A robot cat blinks with two upper lids that swing over fixed eyeballs. Design the lid; one design must serve both eyes. Origin: eyeball's centre, x along the lids' common shaft, angles up from the gaze.

- Eyeball radius 10 mm. In front, the face's inner surface has a radius of 11.9 mm and an opening that spans 44° to each side of the gaze. The radius ends 57° from the gaze; beyond that the inside is a flat wall, 6.5 mm ahead of the origin.
- A fixed 2 mm steel shaft runs along x.
- On one side a lever drives the lid. Its socket is 5.4 mm across with 4.4 mm flats, 5.3 mm deep, and its mouth is 11.45 mm from the origin. With the lid open, the flats run at 86.5°. On the other side a fixed cheek stands at 11.45 mm.
- Travel is 75°. Open, the front edge stands at 44°. Closed, the lid must still cover the opening's upper edge.
- The eyeball's mount fills the rear beyond 143°.
- Up to 0.056 N m if one lid is held.
- 60,000 a year, handled by children.

There are 1.9 mm between eyeball and face, so the lid is a thin spherical shell from radius 10.3 to 11.4 mm. It clears the eyeball by 0.3 mm and the face by 0.5 mm. Injection-moulded ABS holds such a shell at 1.1 mm.

The shell spans 85°. Open, it reaches from 44 to 129°, short of the eyeball's mount. Closed, its rear edge comes to 54°, still 10° behind the edge of the opening. The front edge then stands 31° below the gaze, so a narrow crescent of eye stays visible. That is the price of the 75° travel.

Round hubs of about 4.9 mm radius close the ends and run on the shaft in 2.15 mm bores. Their rims stand out to 12.4 mm from the centre, but reach only 4.9 mm ahead, so they clear the face's flat wall by 1.6 mm. A hollow stud with two flats reaches 5 mm from one hub into the lever's socket. At 0.056 N m its shear is only about 3 MPa.

The shell is symmetrical about its middle, so the same lid turned end for end fits the other eye, and one mould serves both.

CAD program (CadQuery, mm):

```python
"""Eyelid. Swings about x. The stud with the flats plugs into the lid lever.

The lid's middle is drawn on +z; with the lid open, it stands 86.5 degrees above the gaze.
"""

import math
import cadquery as cq

PIN = 2
GEAR_PLAY = 0.15  # of the lid on its shaft, on the diameter
LEAD_IN = 0.4  # chamfer at the mouth of a bore
LID_IN = 10.3
LID_OUT = 11.4
LID_ARC = 85
LID_KEY = (5.4, 4.4)  # the stud that drives a lid: diameter, across its flats


def side_hole(d, face, end):
    """A hole along x, from its lead-in in the face to its end, with its side core's way out."""
    out = math.copysign(1, face - end)
    r = d / 2
    return (
        cq.Workplane("XY")
        .polyline([
            (end, 0),
            (end, r),
            (face - out * LEAD_IN, r),
            (face, r + LEAD_IN),
            (face + 40 * out, r + LEAD_IN),
            (face + 40 * out, 0),
        ])
        .close()
        .revolve(360, (0, 0, 0), (1, 0, 0))
    )


def flatted(d, flats, x0, x1):
    """A shaft along x with two flats, which face +y and -y."""
    plane = cq.Workplane("YZ", origin=(x0, 0, 0))
    return plane.circle(d / 2).extrude(x1 - x0).intersect(plane.rect(flats, 2 * d).extrude(x1 - x0))


LID_HUB = math.sqrt(LID_OUT**2 - LID_IN**2)

# the shell, as a profile above the x axis that swings through the lid's arc
side = LID_IN + 0.2
low = 2
x_in = math.sqrt(LID_IN**2 - low**2)
y_out = math.sqrt(LID_OUT**2 - side**2)
lid = (
    cq.Workplane("XY")
    .moveTo(-x_in, low)
    .threePointArc((0, LID_IN), (x_in, low))
    .lineTo(side, low)
    .lineTo(side, y_out)
    .threePointArc((0, LID_OUT), (-side, y_out))
    .lineTo(-side, low)
    .close()
    .revolve(LID_ARC, (0, 0, 0), (1, 0, 0))
    .rotate((0, 0, 0), (1, 0, 0), 90 - LID_ARC / 2)
)

# the hubs, with drafted faces
for s in (1, -1):
    drafted = (
        cq.Workplane("XZ")
        .polyline([(s * x, z) for x, z in ((LID_IN, -5), (LID_OUT - 0.1, -5), (LID_OUT, 0), (LID_OUT - 0.1, 5), (LID_IN - 0.2, 5))])
        .close()
        .extrude(6, both=True)
    )
    lid = lid.union(cq.Workplane("YZ").circle(LID_HUB).extrude(s * (LID_OUT + 1)).intersect(drafted))

# the stud and the bores
lid = lid.union(flatted(*LID_KEY, -LID_OUT - 5, 0.2 - LID_OUT))
for face, end in ((LID_OUT - 0.1, LID_IN - 0.5), (-LID_OUT - 5, 0.5 - LID_IN)):
    lid = lid.cut(side_hole(PIN + GEAR_PLAY, face, end))

result = lid
```
